Design the case of a robot joint drive. It holds every unit below and carries the next link. The joint axis z and side outlet axis x cross at 0; sizes in mm.

- Gear, from below: Ø110, open in the middle to Ø61, seat at z −26.5, twelve M4 on Ø102 from 15°. A rotating seal runs on the case's end face at z −61.
- Motor bearing: Ø37, z −31 to −24.
- Stator: Ø83, z −16.5 to 3.5; its windings, Ø78, reach down to z −21.5.
- Brake pin: Ø5, 46 out at 180°, 16 down from z 3.5, over a 5.5 spring.
- Plate: Ø107.4, on z 19, four M3 on Ø97 from 45°.
- Lid: seam crosses the axis at z 39.3, rising 20° toward x.
- Next link, at x 66.85: Ø92 register 3 deep, twelve M4 on Ø102 from 15°, Ø3 dowel at 0° (toward −z). Wires pass inside.

Load: 190 Nm, bending or twisting. Indoors, dust and splashes. 9,000 a year.

Three rooms open in three directions: gear below, motor above, wires at the side. That suits a die casting in A380 with a slide for each, and 9,000 a year pays for the tool.

The barrel is Ø116, which leaves 3 mm round the gear. In a plain barrel of that wall, 190 Nm of bending gives 190,000 / (π × 56.5² × 3) = 6 MPa, so casting sets the wall, not strength. Draft is 1.2° or more, but 1° round the gear, where it thins the wall to 2.5 mm at the end face. Even a barrel of that wall would see only 7.5 MPa.

A web between gear and motor carries the bearing. Ribs and bosses rise only where threads, plate posts and the pin's bore need depth. A window of about Ø44 behind the side port lets the wires through.

Seats are cast with 0.5 mm of stock and then machined. The end face is cut in one set-up with the gear seat, because the distance between them sets how hard the seal presses; it stays free of paint.

The model, in CadQuery:

```python
"""Large housing."""

import math
import cadquery as cq

PITCH = {2: 0.4, 2.5: 0.45, 3: 0.5, 4: 0.7, 6: 1.0, 8: 1.25}
LEAD_IN = 0.5
SLIP_PLAY = 0.02
STOCK, DRAFT, WALL, WEB, POST = 0.5, 1.2, 3, 3, 6.6  # die castings
PLATE = 3
SPRING_FITTED = 5.5


class Module:
    """One size of joint. Its origin is where its own axis (z, toward the cap) crosses the axis of its side port (x)."""

    radius, out, port, rim, gap, seam, slant, blend = 58, 69, 66.85, 3, 5, 39.3, 20, (3, 2, 22)
    post_r, posts, m, bolt_r, ribs = 48.5, (45, 135, 225, 315), 4, 51, 12
    pilot_r, pilot, thread, port_dowels = 46, 3, 8.7, (0,)  # twist-lock interface
    gear_r, gear_seat, cup_r = 55, -26.5, 31.3
    gear_boss, gear_screws, bearing = 11.3, 12, (25, 37, 7)
    stator_r, stack, pin_r, pin_angle, pin_d, pin_shank = 41.5, 20, 46, 180, 5, 16
    plate, plate_r, window = 19, 53.7, (22, 10.5)

    def __init__(self):
        self.mouth = self.rim + self.gap - self.out
        self.web = self.gear_seat + 1 + WEB
        self.rear_bearing = self.web - 1.5 - self.bearing[2]
        self.stator_top = self.plate - 15.5
        self.stator_seat = self.stator_top - self.stack
        self.seat_r = (self.bearing[1] + SLIP_PLAY) / 2
        self.plate_top = self.plate + PLATE
        self.port_angles = [(k + 0.5) * 360 / self.ribs for k in range(self.ribs)]
        self.gear_angles = [(k + 0.5) * 360 / self.gear_screws for k in range(self.gear_screws)]


LARGE = Module()
DOWEL_D = 3
DOWEL_IN_PORT = 3.5


def polar(r, angle):
    return (r * math.cos(math.radians(angle)), r * math.sin(math.radians(angle)))


def circle_of(r, angles):
    return [polar(r, a) for a in angles]


def level(z):
    return cq.Plane(origin=(0, 0, z), xDir=(1, 0, 0), normal=(0, 0, 1))


def round_body(*points):
    """A round piece, from (radius, z) corners."""
    return cq.Workplane("XZ").polyline(points).close().revolve(360, (0, 0, 0), (0, 1, 0))


def rod(r, z0, z1):
    return cq.Workplane(level(z0)).circle(r).extrude(z1 - z0)


def placed(body, plane, points=((0, 0),)):
    """Copies of a body at points of a plane."""
    return cq.Workplane(plane).pushPoints(points).eachpoint(lambda loc: body.val().moved(loc), True)


def beyond(plane):
    """All that lies in front of a plane."""
    return cq.Workplane(plane).rect(400, 400).extrude(200)


def drilled_depth(m, thread):
    return thread + 1.5 * PITCH[m] + 0.1


def tapped(m, thread):
    """A blind tapped hole that goes down from z = 0."""
    core, end = (m - PITCH[m]) / 2, drilled_depth(m, thread)
    return round_body((0, 0), (m / 2, 0), (m / 2, -thread), (core, -thread), (core, -end), (0, -end))


def reamed(d, depth, drilled):
    """A blind reamed hole that goes down from z = 0."""
    return round_body((0, 0), (d / 2, 0), (d / 2, -depth), (d / 2 - 0.1, -depth), (d / 2 - 0.1, -drilled), (0, -drilled))


def rib(tip_r, width, z0, z1, angle):
    """A drafted rib that rises from z0 to z1 and reaches outward from a round tip."""
    root = width + 2 * (z1 - z0) * math.tan(math.radians(DRAFT))
    x = tip_r + width / 2
    return (
        cq.Workplane(level(z0))
        .moveTo(x, -root / 2)
        .lineTo(x + 22, -root / 2)
        .lineTo(x + 22, root / 2)
        .lineTo(x, root / 2)
        .threePointArc((x - root / 2, 0), (x, -root / 2))
        .close()
        .extrude(z1 - z0, taper=DRAFT)
        .rotate((0, 0, 0), (0, 0, 1), angle)
    )


def seam_plane(j):
    s, c = math.sin(math.radians(j.slant)), math.cos(math.radians(j.slant))
    return cq.Plane(origin=(0, 0, j.seam), xDir=(c, 0, s), normal=(-s, 0, c))


def port_face(j):
    return cq.Plane(origin=(j.port, 0, 0), xDir=(0, 0, -1), normal=(1, 0, 0))


def pilot_bore(j):
    """Takes the next link's register; goes down from the mating face at z = 0."""
    return round_body((0, 0), (j.pilot_r + 0.3, 0), (j.pilot_r, -0.3), (j.pilot_r, -j.pilot - 0.5), (0, -j.pilot - 0.5))


def port_branch(j):
    """The side port, flaring into the barrel: widely on the flanks, tightly in the two crotches."""
    r, face, turns = j.radius - 0.4, j.port + STOCK, [polar(1, 10 * k - 90) for k in range(36)]

    def closed(points):
        spline = cq.Edge.makeSpline(
            [cq.Vector(*p) for p in points], periodic=True, parameters=list(range(len(points) + 1)))
        return cq.Wire.assembleEdges([spline])

    def point(t, c, s):
        spread = s * s * (j.blend[s > 0] + j.blend[2] * c * c)
        crease = math.sqrt(j.radius**2 - (r * c) ** 2)
        root = math.sqrt((j.radius - 0.25) ** 2 - ((r + spread) * c) ** 2)
        lead = min(crease + 1.6 * spread + 4, (crease + face) / 2)
        x = (1 - t) ** 3 * face + 3 * t * (1 - t) ** 2 * lead + 3 * t * t * (1 - t) * crease + t**3 * root
        return (x, (r + spread * t**3) * c, (r + spread * t**3) * s)

    def sides(wires, ruled=False):
        return [f for f in cq.Solid.makeLoft(wires, ruled).Faces() if f.geomType() != "PLANE"]

    rings = [closed([point(k / 8, c, s) for c, s in turns]) for k in range(9)]
    heel = closed([(-5, r * c / 2, r * s / 2) for c, s in turns])
    shell = cq.Shell.makeShell([
        cq.Face.makeFromWires(rings[0]), *sides(rings), *sides([rings[-1], heel], True), cq.Face.makeFromWires(heel)])
    return cq.Workplane(obj=cq.Solid.makeSolid(shell).fix())


def housing_skin(j):
    return (
        rod(j.radius, j.mouth - STOCK, 2 * j.radius)
        .rotate((0, 0, 0), (0, 0, 1), 180)
        .union(port_branch(j))
        .cut(beyond(seam_plane(j)))
    )


def housing_cores(j):
    """The rooms that the three slides leave: for the gear, for motor and board, and behind the port"""
    lean, seat, boss = math.tan(math.radians(DRAFT)), j.seat_r, j.rear_bearing
    shoulder, top = j.rear_bearing + j.bearing[2] - STOCK, j.seam + j.radius * math.tan(math.radians(j.slant)) + 1
    gear = round_body(
        (0, j.mouth - 1), (j.gear_r + 0.55, j.mouth - 1), (j.gear_r + 0.1, j.gear_seat - 9), (j.gear_r - 0.4, j.gear_seat - 7.5),
        (j.gear_r - 0.7, j.gear_seat - STOCK), (j.bolt_r - j.m - 1, j.gear_seat - STOCK), (j.bolt_r - j.m - 2.5, j.web - WEB),
        (seat + 4, j.web - WEB), (seat + 3.1, j.web - WEB - 1), (seat + 2.8, boss), (seat - 0.4, boss), (seat - 0.7, shoulder),
        (seat - 1.8, shoulder), (seat - 2, j.web), (0, j.web))

    wall_foot = j.radius - WALL - (top - j.web) * lean
    motor = round_body(
        (0, j.web), (j.stator_r - 2.6, j.web), (j.stator_r - 1.8, j.web + 0.8), (j.stator_r - 1.5, j.stator_seat + STOCK),
        (j.stator_r - 0.9, j.stator_seat + STOCK), (j.stator_r - 0.4, j.stator_top - 0.9), (j.stator_r + LEAD_IN, j.stator_top), (j.stator_r + 2.6, j.stator_top),
        (j.stator_r + 3.3, j.web + 0.8), (j.stator_r + 4.1, j.web), (wall_foot - 0.8, j.web), (wall_foot, j.web + 0.8),
        (j.radius - WALL, top), (0, top))
    for a in j.posts:
        motor = motor.cut(rib(j.post_r - POST / 2, POST, j.web - 1, j.plate + STOCK, a))
    bosses = [rib(j.stator_r - 7, 2 * j.m - 0.5, j.web - 1, j.gear_seat + j.gear_boss, a) for a in j.gear_angles if a not in j.posts]
    bosses += [rib(j.stator_r - 7, POST + 0.9, j.web - 1, j.stator_top, a) for a in j.posts]
    bosses += [rib(j.stator_r - 7, 2 * j.pin_d - 0.5, j.web - 1, j.stator_top, j.pin_angle)]
    for b in bosses:
        motor = motor.cut(b.cut(rod(j.stator_r + 1, j.web - 2, top)))

    floor, face, (window_r, window_z) = 0.5 * j.radius - j.port, STOCK + 1, j.window
    mouth_r = j.radius - 0.4 - WALL
    port = placed(round_body((0, floor), (mouth_r - (face - floor) * lean, floor), (mouth_r, face), (0, face)), port_face(j))
    for a in (*j.port_angles, *j.port_dowels):
        port = port.cut(placed(rib(j.pilot_r - STOCK, 2 * j.m, floor - 1, STOCK, a), port_face(j)))
    port = port.cut(rod(j.radius - 0.3, -j.out, top))
    depth = j.stator_r + 4.5 - j.port
    window = round_body((0, depth), (window_r - 0.7, depth), (window_r, face), (0, face))
    port = port.union(placed(window, port_face(j), [(-window_z, 0)]))
    return gear, motor, port


j = LARGE

seat = j.seat_r
piece = housing_skin(j)
for core in housing_cores(j):
    piece = piece.cut(core)

# The end face (mouth), on which the rotating seal runs, is faced with the gear seat and masked from the paint
piece = piece.cut(beyond(cq.Plane(origin=(0, 0, j.mouth), xDir=(1, 0, 0), normal=(0, 0, -1))))

# Gear seat, bearing seat and the gear's bolt ring
shoulder = j.rear_bearing + j.bearing[2]
gear_hole = tapped(j.m, j.thread - 0.5).rotate((0, 0, 0), (1, 0, 0), 180)
piece = (
    piece
    .cut(round_body((j.cup_r, j.mouth), (j.gear_r, j.mouth), (j.gear_r, j.gear_seat), (j.cup_r, j.gear_seat)))
    .cut(round_body((0, j.rear_bearing), (seat + LEAD_IN, j.rear_bearing), (seat, j.rear_bearing + LEAD_IN), (seat, shoulder), (0, shoulder)))
    .cut(placed(gear_hole, level(j.gear_seat), circle_of(j.bolt_r, j.gear_angles)))
)

# Stator seat, posts for the plate and the brake pin's bore
pin_bore = reamed(j.pin_d, j.pin_shank + 1.5, j.pin_shank + SPRING_FITTED)
piece = (
    piece
    .cut(rod(j.stator_r, j.stator_seat, j.stator_top))
    .cut(rod(j.plate_r + 0.3, j.plate, j.plate_top))
    .cut(placed(tapped(3, 6), level(j.plate), circle_of(j.post_r, j.posts)))
    .cut(placed(pin_bore, level(j.stator_top), [polar(j.pin_r, j.pin_angle)]))
)

# Port: face, pilot bore, bolt ring and dowel hole
dowel_hole = reamed(DOWEL_D, DOWEL_IN_PORT, DOWEL_IN_PORT + 1)
piece = (
    piece
    .cut(beyond(port_face(j)))
    .cut(placed(pilot_bore(j), port_face(j)))
    .cut(placed(tapped(j.m, j.thread), port_face(j), circle_of(j.bolt_r, j.port_angles)))
    .cut(placed(dowel_hole, port_face(j), circle_of(j.bolt_r, j.port_dowels)))
)

result = piece
```
